The rotor of a resolver, our angle sensor, is slipped onto the rear end of a motor shaft and has to be clamped there. Design the piece between it and the screw.

The sensor's rotor has a 17 mm bore and a flat face, an oval 31 by 28 mm. It stands 1 mm past the shaft's end. The shaft has an M6 thread in its centre; the screw carries a spring washer 9.9 mm outside. Fixed coils surround the rotor from 32 mm diameter outward and stand 4 mm past its face.

It turns at up to 2,000 rpm inside a closed, dry cover. 1,500 a year.

The clamping force has to cross from a 9.9 mm spring washer to a face that only begins at 17 mm. A thin standard washer would dish over that gap, so I make a solid one, 3 mm thick.

At 24 mm outside it bears on a ring of about 200 mm² and stays 2 mm inside the oval's narrow side, well clear of the coils. The 6.6 mm bore is the normal clearance for M6. The back is flat: with the sensor standing 1 mm proud, the washer presses on the sensor and never bottoms on the shaft.

It is a plain ring, turned from free-cutting steel and zinc plated. Both faces have the same 0.3 mm chamfers, so it can go on either way round.

The part in CadQuery (millimetres):

```python
"""End washer."""

import cadquery as cq

CLEARANCE = {3: 3.4, 4: 4.5, 6: 6.6}
EDGE_BREAK = 0.3
END_WASHER_D = 24
END_WASHER_T = 3


def sleeve(bore, outside, length, edge):
    """A turned ring with a chamfer on each edge."""
    return (
        cq.Workplane("XY")
        .circle(outside / 2)
        .circle(bore / 2)
        .extrude(length)
        .faces("<Z or >Z")
        .edges()
        .chamfer(edge)
    )


washer = sleeve(CLEARANCE[6], END_WASHER_D, END_WASHER_T, EDGE_BREAK)

result = washer
```
